- Closes a robot joint's rear, cools its electronics and steadies a cable tube. Datum: the board's rear face; angles anticlockwise from behind.
- Housing, Ø80, ends 10.4 in front. Inside are a rim of Ø76.92 and the Ø76 board.
- Four M2 threads under the 2 mm board, Ø72, at 45, 125, 205, 285°.
- Tube bearing 27 × 32 × 4, from 0.5 behind.
- Transistors 1 high, under a 2 mm soft pad: 107 to 183°, radii 20 to 33.
- Sockets (radial × wide; angle, radius, offset anticlockwise): power 10.2 × 5.2, 80°, 24.6, ±3.1; CAN 5.5 × 3.2, 56°, 23, −5.5 and −1.2; link 6 × 2.9, 24°, 24.2; battery 4 × 2.9, 4°, 23.8, 0.6; service 5 × 2.9, 4°, 22.4, −15.2.
- Lamps: 307°, radius 25; 244°, 29.5.
- Dry rooms; 1,500 yearly.

Cooling asks for aluminium, and the bearing for a true seat, so I turn a cup from bar and mill the room between its lugs. The skirt is Ø80 outside and 77 inside, to slip over rim and board.

The cap lands on the board with four lugs, 5.8 wide, and its screws reach the threads below. The skirt stops 0.6 short of the housing; otherwise it could touch first and leave the board loose. A gap of 0.1 would be too little: a 2 mm board is commonly held to ±10%, and with one 0.2 thin the skirt would land while the lugs were still 0.1 off the board. The 0.6 covers 0.2 in the board and 0.1 each in rim, standoffs and cap, and still leaves 0.1 open. Counterbores 2.2 deep sink the 2 mm heads.

The floor is 1.4 thick and starts 2.7 behind the board. Above 1 mm transistors that leaves 1.7, which squeezes the pad by 0.3.

A hub of Ø36 holds the bearing in a 32.02 seat, with room for retaining compound, against a 30.6 shoulder. A 1 mm boss outside makes up the length.

Three milled windows free the sockets: power shares one with CAN, link with battery, and service has its own. Two 1.7 holes show the lamps.

The model, in build123d:

```python
"""Rear cap. z = 0 is the skirt's open end, 9.8 in front of the board's rear face, and +z points to the rear.

LENGTH, RIM_END and the names that end in _AT count from the joint's front face instead.
"""

from math import cos, radians, sin
from build123d import *

BODY_D = 80
EDGE = 0.3
FINE = 0.2
BOND = 0.02
CLEAR = {2: 2.2, 2.5: 2.7, 3: 3.4, 4: 4.2}


def at_angle(radius, angle, aside=0):
    """A point so far out along an angle, and so far to the left of that line."""
    a = radians(angle)
    return (radius * cos(a) - aside * sin(a), radius * sin(a) + aside * cos(a))


def on_circle(diameter, angles):
    return [at_angle(diameter / 2, a) for a in angles]


REAR_PCD = 72
CAP_ANGLES = [45, 125, 205, 285]
CAP_SCREWS = on_circle(REAR_PCD, CAP_ANGLES)
TUBE_BEARING = (27, 32, 4)  # extra thin series
BRIM_T = 2.5
RING_AT, RING_W = 13.5, 17.5
BRIM_AT = RING_AT + RING_W
HOUSING_AT = BRIM_AT + BRIM_T
HOUSING_L = 22.5
RIM_T = 3.4
SKIRT_BORE = 77
RIM_END = HOUSING_AT + HOUSING_L + RIM_T
STANDOFF_L = 5
BOARD_AT = RIM_END + STANDOFF_L
BOARD_T = 2
LENGTH = 70.5
SEAM = 0.6  # stays open even with a thin board, so that the cap always lands on its lugs
CAP_AT = HOUSING_AT + HOUSING_L + SEAM
CAP_L, CAP_WALL, BOSS_D, BOSS_H, BOSS_BORE = LENGTH - CAP_AT, 1.4, 34.6, 1, 30.6
CAP_FLOOR, LUG_FROM, LUG_D, LUG_FILLET = CAP_L - CAP_WALL, BOARD_AT + BOARD_T - CAP_AT, 5.8, 2.1
CAP_HUB_D, CAP_SEAT, CAP_SEAT_D = 36, CAP_L + 0.4, TUBE_BEARING[1] + BOND
CAP_BORE_D, CAP_BORE_DEPTH = 4.2, 2.2  # for the screws' heads
CAP_HUB_FROM = CAP_SEAT - TUBE_BEARING[2]
POWER_ANGLE, CAN_ANGLE, LINK_ANGLE, SERVICE_ANGLE = 80, 56, 24, 4
WINDOWS = [[(POWER_ANGLE, 24.5, 0, 12, 12.2), (CAN_ANGLE, 22.8, -1.8, 8.6, 11.6)],  # rectangles: angle, out, aside, length, width
           [(LINK_ANGLE, 24.2, 0, 8, 5.4), (SERVICE_ANGLE, 23.8, 1.8, 6, 8.4)],
           [(SERVICE_ANGLE, 22.4, -15.2, 6.8, 5.6)]]
WINDOW_R = 1.25
LAMP_HOLES, LAMP_HOLE = [at_angle(25, 307), at_angle(29.5, 244)], 1.7
CAP_OUT = [(BODY_D, 0, FINE), (BODY_D, CAP_L, EDGE), (BOSS_D, CAP_L, -0.7), (BOSS_D, CAP_L + BOSS_H, FINE)]
CAP_IN = [(SKIRT_BORE, 0, EDGE), (SKIRT_BORE, LUG_FROM), (CAP_HUB_D + 2, LUG_FROM), (CAP_HUB_D + 2, CAP_HUB_FROM), (CAP_SEAT_D, CAP_HUB_FROM, EDGE),
          (CAP_SEAT_D, CAP_SEAT), (BOSS_BORE, CAP_SEAT), (BOSS_BORE, CAP_L + BOSS_H, FINE)]


def section(outside, inside):
    """Half section of a turned piece."""
    corners = [*outside, *inside[::-1]]
    with BuildSketch(Plane.XZ) as sketch:
        with BuildLine():
            Polyline([(d / 2, z) for d, z, *_ in corners], close=True)
        make_face()
        for d, z, edge in [c for c in corners if len(c) == 3]:
            corner = sketch.vertices().sort_by_distance((d / 2, z, 0))[0]
            chamfer(corner, edge) if edge > 0 else fillet(corner, -edge)
    return sketch.sketch


def from_rear(points, z):
    return Locations(*[(x, y, z) for x, y in points])


def polar(angle, out, aside=0, z=0):
    return Rot(0, 0, angle) * Pos(out, aside, z)


def cap_pocket():
    """The room for the board's parts, between the screw lugs and round the bearing hub."""
    with BuildSketch(Plane.XY.offset(LUG_FROM)) as sketch:
        Circle(SKIRT_BORE / 2)
        with Locations(*[polar(a, REAR_PCD / 2 + 5) for a in CAP_ANGLES]):
            SlotCenterToCenter(10, LUG_D, mode=Mode.SUBTRACT)
        fillet([v for v in sketch.vertices() if Vector(v).length > SKIRT_BORE / 2 - 0.01 and abs(v.Y) > 1], LUG_FILLET)
        Circle(CAP_HUB_D / 2, mode=Mode.SUBTRACT)
    return sketch.sketch


def window(rectangles):
    with BuildSketch(Plane.XY.offset(CAP_FLOOR)) as sketch:
        for angle, out, aside, length, width in rectangles:
            with Locations(polar(angle, out, aside)):
                RectangleRounded(length, width, WINDOW_R)
    return sketch.sketch


with BuildPart() as cap:
    revolve(section(CAP_OUT, CAP_IN), Axis.Z)
    extrude(cap_pocket(), CAP_FLOOR - LUG_FROM, mode=Mode.SUBTRACT)
    for rectangles in WINDOWS:
        extrude(window(rectangles), CAP_WALL, mode=Mode.SUBTRACT)
    with from_rear(CAP_SCREWS, CAP_L):
        CounterBoreHole(CLEAR[2] / 2, CAP_BORE_D / 2, CAP_BORE_DEPTH, CAP_L - LUG_FROM)
    with from_rear(LAMP_HOLES, CAP_L):
        Hole(LAMP_HOLE / 2, CAP_WALL)

result = cap.part
```
